We need 80,000 narrow seat slats a year for a folding garden chair. Datum: the front seat rail's axis. The rear rail's axis is 342 mm behind it. Both rails are 34 mm wide, and each has a tongue 8 mm wide and 4 mm high along the middle of its top.

Screws of 3.5 mm rise through the rails, 11 mm inside each axis, and reach 9 mm above the rails' tops. The edges of the neighbouring slats leave a space 32 mm wide, and rain must drain through it.

The slats also tie the rails together. This one's share is 174 N trying to pull the rails apart, plus about 122 N of the sitter's weight. Bare legs rest on it, so the top must be smooth and free of fasteners.

The pull between the rails should go through wood and not through screws. Two housings across the back, 8.2 mm wide and 4.2 mm deep, drop over the tongues. The bearing pressure is 174/(23 × 4) ≈ 1.9 MPa.

The slat is 23 mm wide, which leaves 4.5 mm on each side for rain. It is 12 mm thick: the 9.5 mm deep pilots stop 2.5 mm short of the top, and the sitter's share at mid-span, 122 × 342/4 ≈ 10.4 N·m, gives about 19 MPa.

It is 395 mm long and starts 21 mm ahead of the front axis. That covers the rail and leaves 17 mm of wood in front of the housing to resist the forward pull.

I make it from moulded acacia strip, cut to length, drilled and housed on the router. The top edges are rounded to 2 mm.

The part in CadQuery (millimetres):

```python
"""Narrow seat slat. X runs rearward from the middle of the front end's lower edge; the front seat rail's axis passes below X = 21."""

import cadquery as cq

EASE = 2  # radius of the edges
GLUE_GAP = 0.2
SLAT_T = 12
WIDE_W = 60
NARROW_W = 23
PILOT = 2.5
SLAT_PILOT_DEPTH = 9.5
SEAT_SPAN = 342
SEAT_L, SEAT_NOSE = 395, 21  # length, and reach ahead of the front rail's axis
TONGUE_W, TONGUE_H = 8, 4  # on each rail; it lies in a housing in every slat, so that the slats tie the rails together
HOUSINGS = (SEAT_NOSE, SEAT_NOSE + SEAT_SPAN)
SCREW_OFF = 11
SEAT_PILOTS = (HOUSINGS[0] + SCREW_OFF, HOUSINGS[1] - SCREW_OFF)


def slat(length, width, pilots):
    """A slat along X, face up, with blind pilot holes in its back."""
    strip = (
        cq.Workplane("XY")
        .box(length, width, SLAT_T, centered=(False, True, False))
        .edges(">Z or (<Z and |X)")
        .fillet(EASE)
    )
    holes = (
        cq.Workplane("XY")
        .pushPoints([(x, 0) for x in pilots])
        .circle(PILOT / 2)
        .extrude(SLAT_PILOT_DEPTH)
    )
    return strip.cut(holes)


strip = slat(SEAT_L, NARROW_W, SEAT_PILOTS)

housings = (
    cq.Workplane("XY")
    .pushPoints([(x, 0) for x in HOUSINGS])
    .rect(TONGUE_W + GLUE_GAP, 2 * WIDE_W)
    .extrude(TONGUE_H + GLUE_GAP)
)
seat_slat = strip.cut(housings)

result = seat_slat
```
